The plastic nose of our robot is held at each rear corner by one M5 screw, and the frame needs something there for it to bite into. The screw is 10 mm long under its head, and passes a 1 mm washer and the 3 mm plastic. The nearest metal is the open end of a cross tube, 40 x 40 mm with 3 mm walls.

Seen from above, the inner face of the nose crosses the tube's axis 6.8 mm beyond the tube's end. It isn't square to the tube: it closes in by 9.5° toward the front. The screw stands square to that face, at the tube's mid-height, and meets it 5.5 mm behind the tube's axis. Allow for 200 N in any direction as the nose shakes. Left and right ends mirror each other. Sixty are needed yearly, and they get wet.

A flat block that is set into the tube's end and welded there puts the thread where the screw needs it. I cut it from 10 mm 6061 plate by laser, lying flat, so the slanted outer edge costs nothing extra.

It is 33 mm wide and reaches 16 mm into the tube. The tube's inside width is 34 mm but can vary by some tenths of a millimetre, so a block of the full 34 mm might not go in. This one has 0.5 mm of play on each side, and the weld bridges the gap. Outside, its edge follows the nose at 9.5° and stands out by 4.0 mm at the front and 9.5 mm at the rear, so the plastic lies flat on it and isn't bent by the screw.

The M5 hole is tapped into this edge, square to it and 10 mm deep. Washer and plastic take up 4 mm of the screw, so 6 mm of it grip, 1.2 diameters, which is ample for 200 N in aluminium. The 10 mm plate leaves 2.5 mm on either side of the thread. The hole lies midway in the thickness, so the same piece turned over fits the other end.

The part in OpenSCAD (millimetres):

```openscad
/*
Nose lug. Welded into an end of the cross tube, for the screw at the nose's rear corner.

Drawn for the left end: x counts from the robot's middle and the front is toward -y. The tube ends at x = 385, and its axis lies at y = -25, z = 0.
*/

$fn = 96;
eps = 0.01;

FRONT_Y = 30;
COARSE_5 = 0.8;  // pitch of M5
SKIN = 3;  // mean wall after forming
BODY_HALF = 399;
FLANK_DRAFT = 9.5;
FLANK_SCREW_Y = -20;
BULKHEAD_Y = 75;
TUBE = 40;
TUBE_WALL = 3;
FRAME_HALF = 395;
AXLE_MEMBER_Y = BULKHEAD_Y - TUBE / 2;
LUG_T = 10;  // thickness
LUG_PLAY = 0.5;  // play on each side in the tube
HOOP_Y = FRONT_Y - AXLE_MEMBER_Y;

// A tapped hole going up from z = 0; the drill goes deeper by spare.
module blind_tap(d, pitch, depth, spare = 3) {
    core = d - pitch;
    rotate_extrude()
        polygon([
            [0, -eps],
            [d / 2, -eps],
            [d / 2, depth],
            [core / 2, depth],
            [core / 2, depth + spare],
            [0, depth + spare + 0.3 * core]
        ]);
}

// Puts children on the left flank: x looks out of it, y runs along it to the rear.
module on_flank(y)
    translate([BODY_HALF, 0, 0])
        rotate([0, 0, -FLANK_DRAFT])
            translate([0, y / cos(FLANK_DRAFT), 0])
                children();

// x of the flank's inner face at y
function inner_x(y) = BODY_HALF + y * tan(FLANK_DRAFT) - SKIN / cos(FLANK_DRAFT);

half_width = TUBE / 2 - TUBE_WALL - LUG_PLAY;
front = HOOP_Y - half_width;
rear = HOOP_Y + half_width;

difference() {
    linear_extrude(height = LUG_T, center = true)
        polygon([
            [FRAME_HALF - 26, front],
            [inner_x(front), front],
            [inner_x(rear), rear],
            [FRAME_HALF - 26, rear]
        ]);

    on_flank(FLANK_SCREW_Y)
        translate([-SKIN, 0, 0])
            rotate([0, -90, 0])
                blind_tap(5, COARSE_5, 10);
}
```
